A remote robot's electronics must come out of its hull in one piece for repair. Design the tray that holds them. Distances are from the centreline and the two rear mounts.

- Four rubber mounts with M5 threads, 132 mm to each side, at 0 and 383 mm.
- It leaves rearward through a window 304 mm wide. A rod's face stands at 420 mm.
- It carries a control board of 270 × 160 mm, nearest the rear because cables plug in there. Six fixings: 129 mm apart across, 150 along.
- Also two motor controllers (64 × 84), a fuse block (160 × 44), a contactor (48 × 40) and a receiver (50 × 26). Each has two M4 screws, 6 mm ahead of its case and 6 mm behind it. In all they weigh under 2 kg.
- Two motor plugs, 16 × 40 mm, face up from below at 201 mm, 52 to each side. They end 4 mm below the mounts' tops, so the tray passes over them once their cables are pulled off upward. They may shift 6 mm rearward.
- A charger lead runs along one side.
- Yearly number: 25.

With under 2 kg on four soft mounts, stiffness matters more than strength. A 2 mm sheet of 5052 aluminium with both long edges folded up is stiff enough and needs only two bends. The rims stand 24 mm above the floor. Front and rear stay open, so cables leave without a step.

At 296 mm wide the tray passes the window with 4 mm on each side. It is 430 mm long and ends 3 mm short of the rod.

The board lies at the rear, on six pressed-in standoffs. Ahead of it come receiver and controllers, then contactor and fuse block side by side at the front. Their ten screws go into pressed-in M4 nuts, because nobody can hold a loose nut under the tray.

Each motor plug gets an opening of 32 × 56 mm. It reaches 6 mm further to the rear than to the front, to follow the motor. Two small slots in each rim take cable ties; those on one side hold the charger lead.

CAD program (FreeCAD, mm):

```python
"""Electronics tray, where it stands in the robot: x to the right from the centreline, y forward from the robot's rear, z up from the ground.

The rear mounts are at y = 97, and the mounts' tops at z = 246.
"""

import math
import FreeCAD as App
import Part
from FreeCAD import Vector

CLEAR = {3: 3.4, 4: 4.5, 5: 5.5, 6: 6.6, 8: 9}
CLINCH = {4: (5.4, 7.9, 2), 5: (6.4, 8.7, 2), 6: (8.7, 11, 4)}  # shank, body, height
CHAIN_PITCH = 12.7
AXLE_PITCH = 26.5 * CHAIN_PITCH
MIDDLE_DROP = 5  # the robot's middle axle lies this much below the other two
CHAIN_SLOPE = math.degrees(math.asin(MIDDLE_DROP / AXLE_PITCH))
AXLE_Y = [165 + k * AXLE_PITCH * math.cos(math.radians(CHAIN_SLOPE)) for k in range(3)]
MOTOR_TRAVEL = -6
MOTOR_SPAN = 137.6  # from the motor's shaft forward to the middle axle
MOTOR_Y = AXLE_Y[1] - MOTOR_SPAN
BEAM_X = 111
BEAM_Z = 226
TRAY_T = 2
TRAY_X, TRAY_Y, TRAY_RIM, TRAY_TIES, MOUNT_H = 148, (84, 514), 24, (150, 255), 20  # the tray slides out through the rear window
TRAY_Z = BEAM_Z + MOUNT_H + TRAY_T
MOUNTS = [(s * 132, y) for s in (-1, 1) for y in (97, 480)]
BOARD_Y = 190
BOARD_HOLES = [(x, y) for x in (-129, 0, 129) for y in (-75, 75)]
UNITS = {  # size, and places on the tray; each has two screws in its foot
    "Drive controller": ((64, 84, 30), [(-108, 345), (108, 345)]),
    "Fuse block": ((160, 44, 22), [(35, 478)]),
    "Receiver": ((50, 26, 22), [(0, 310)]),
    "Contactor": ((48, 40, 28), [(-92, 478)]),
}
UNIT_EAR = 6
MOTOR_PLUG = (82, 66, -59)


def around(centre, points):
    return [(centre[0] + u, centre[1] + v) for u, v in points]


def both_sides(half):
    """A whole outline from its right half."""
    return [*half, *[(-p[0], *p[1:]) for p in reversed(half)]]


def trough(x, y0, y1, z0, z1, r):
    """A block from -x to x, with its two lower long edges rounded."""
    block = Part.makeBox(2 * x, y1 - y0, z1 - z0, Vector(-x, y0, z0))
    edges = [e for e in block.Edges
             if abs(e.CenterOfMass.z - z0) < 1e-4 and abs(abs(e.CenterOfMass.x) - x) < 1e-4]
    return block.makeFillet(r, edges)


def oblong(low, high, axis, r):
    """A block between two corners, with its edges along axis rounded."""
    block = Part.makeBox(*(high - low), low)
    edges = [e for e in block.Edges
             if (e.Vertexes[1].Point - e.Vertexes[0].Point).cross(axis).Length < 1e-4]
    return block.makeFillet(r, edges)


def holes(centres, diameter):
    """Plain holes through the tray's floor."""
    return [Part.makeCylinder(diameter / 2, TRAY_T + 2, Vector(x, y, TRAY_Z - TRAY_T - 1)) for x, y in centres]


UNIT_SCREWS = [(x, y + s * (size[1] / 2 + UNIT_EAR)) for size, spots in UNITS.values() for x, y in spots for s in (-1, 1)]

# bent at an inside radius of one thickness
tray = trough(TRAY_X, TRAY_Y[0], TRAY_Y[1], TRAY_Z - TRAY_T, TRAY_Z + TRAY_RIM, 2 * TRAY_T)
tray = tray.cut(trough(TRAY_X - TRAY_T, TRAY_Y[0] - 10, TRAY_Y[1] + 10, TRAY_Z, TRAY_Z + TRAY_RIM + 10, TRAY_T))

cuts = holes(MOUNTS, CLEAR[5])
cuts += holes(UNIT_SCREWS, CLINCH[4][0])
cuts += holes(around((0, BOARD_Y), BOARD_HOLES), 4.2)
for x, y in both_sides([(BEAM_X + MOTOR_PLUG[2], MOTOR_Y - MOTOR_PLUG[1])]):
    cuts.append(oblong(Vector(x - 16, y - 25 + MOTOR_TRAVEL, TRAY_Z - TRAY_T - 1),
                       Vector(x + 16, y + 25, TRAY_Z + 1), Vector(0, 0, 1), 6))  # for the motors' plugs
for y in TRAY_TIES:
    cuts.append(oblong(Vector(-TRAY_X - 1, y - 4, TRAY_Z + TRAY_RIM - 10),
                       Vector(TRAY_X + 1, y + 4, TRAY_Z + TRAY_RIM - 6), Vector(1, 0, 0), 1))

result = tray.cut(cuts)
Part.show(result)
```
